- Job: hold the end of a fixed steel gear pin in a plastic servo case, and give the gear beside it a face to run against.
- Pin: 1.5 mm m6, hardened. It reaches at least 1.75 mm past the gear's running face and must go in by hand pressure.
- Case: moulded bosses 5 mm across with a 3.0 mm hole, 1.8 mm deep or more. The running face stands 0.3 mm proud of the boss.
- Gear: steel, with a bore mouth 2.1 mm across; greased, up to 3,440 rpm.
- Load: up to 170 N sideways from the pin when the servo stalls.
- Three in each servo, 150,000 a year.

A 1.5 mm pin straight in plastic would bear on as little as 1.45 mm of its length, 170 / (1.5 x 1.45) = 78 MPa, and work its hole oval. A 3 mm body, 1.8 long with a 0.3 chamfer at its end, bears on 1.5 mm and brings that down to 170 / (3 x 1.5) = 38 MPa. Brass C360 is turned from bar quickly, which suits 150,000 small pieces, and runs well against a greased steel gear.

The body is turned to 3.03 and knurled, so that it bites into the 3.0 hole, and its end is chamfered to start straight. It is 1.8 long, the depth of the shallowest hole.

A flange 4 mm across and 0.3 thick stops the bush on the boss and forms the running face. It is wider than the gear's 2.1 mm bore mouth, so the gear has metal to run on. The bore is sized to 1.51 for a push fit, with a 0.3 lead-in on the side where the pin enters.

The model, in FreeCAD:

```python
"""Pin bush. The flange stands on z = 0 and is the gear's thrust face. The body is knurled."""

import FreeCAD as App
import Part
from FreeCAD import Vector

LEAD_IN = 0.3
BUSH_BORE = 1.51  # sized: the pins are a push fit in their bushes
BUSH_D = 3
BUSH_L = 1.8
BUSH_FLANGE_D = 4
BUSH_FLANGE_T = 0.3
BUSH_GRIP = 0.03  # as turned; the knurl throws its crests up by 0.1 more


def section(points):
    """Half the section of a turned piece, from (diameter, height) points."""
    half = [Vector(d / 2, 0, z) for d, z in points]
    return Part.Face(Part.makePolygon(half + half[:1]))


body_d = BUSH_D + BUSH_GRIP
bush = section([
    (BUSH_BORE, -BUSH_L), (body_d - 2 * LEAD_IN, -BUSH_L), (body_d, LEAD_IN - BUSH_L), (body_d, 0), (BUSH_FLANGE_D, 0),
    (BUSH_FLANGE_D, BUSH_FLANGE_T), (BUSH_BORE + 2 * LEAD_IN, BUSH_FLANGE_T), (BUSH_BORE, BUSH_FLANGE_T - LEAD_IN),
]).revolve(Vector(0, 0, 0), Vector(0, 0, 1), 360)

result = bush
Part.show(result)
```
